- Presses on the outside of an 08B roller chain to take up its slack, and turns with it.
- Runs on a fixed steel pin, 24.8 mm in diameter and 48 mm long from the mounting plate, with a head 31 mm across and 3 mm thick at its free end.
- Chain: 17 mm wide over its pins. Its middle lies between 13.1 and 42.2 mm from the plate, depending on the place; one piece must suit all places.
- Chain speed 0.64 m/s, both ways.
- Load: near zero on a new chain. On a fully worn one, with the pressed strand pulling, about 0.8 kN at rated torque and 1.9 kN at peak.
- Dry indoor store with some chain oil. 1,500 a year.

One roller has to cover every chain position, from 13.1 − 8.5 = 4.6 mm to 42.2 + 8.5 = 50.7 mm off the plate. It therefore reaches from 0.2 to 51 mm. A recess 32 mm across and 3.2 mm deep takes in the pin's head, so nothing stands out beyond the roller.

Acetal runs quietly on the link plates and needs no separate bearing on a steel pin. It turns easily from bar. The bore is 25 mm, 0.2 mm over the pin, and the outside 44 mm.

At 0.64 m/s the bore slides at 0.36 m/s. On a worn chain 0.8 kN over 25 x 47.6 mm is 0.67 MPa on average. With the chain 13.1 mm from the plate the load lies off the bore's middle, and the pressure at the plate end reaches about 1.7 MPa. With the chain 42.2 mm from the plate the load lies only 5.6 mm from the bore's other end, where 0.8 kN would reach about 3.8 MPa. The torque there is shared by four chains instead of two: with even shares the load is about 0.35 kN, and the pressure again 1.7 MPa. At that speed even the average is high for dry acetal. Wear near the end of chain life is to be tested.

The model, in OpenSCAD:

```openscad
// Chain slipper. It rolls on the link plates; its pin is clamped anywhere along a slot to take up the slack. The mounting plate's face is z = 0, and the roller reaches toward -z.

$fn = 96;

slipper_d = 44;
slipper_l = 51;
slipper_bore = 25;
slipper_head = [31, 3];  // diameter, height
slipper_play = 0.2;
slipper_chamfer = 1;

slipper_neck = slipper_l - slipper_head[1];

// Half section of the roller: radius, height
module slipper_section() {
    r = slipper_d / 2;
    bore_r = slipper_bore / 2;
    head_r = (slipper_head[0] + 1) / 2;
    top = -slipper_play;
    bottom = -slipper_l;
    seat = slipper_play - slipper_neck;
    c = slipper_chamfer;

    polygon([
        [bore_r, top],
        [r - c, top], [r, top - c],
        [r, bottom + c], [r - c, bottom],
        [head_r, bottom],
        [head_r, seat],
        [bore_r + c, seat], [bore_r, seat + c]
    ]);
}

module slipper() {
    rotate_extrude() slipper_section();
}

slipper();
```
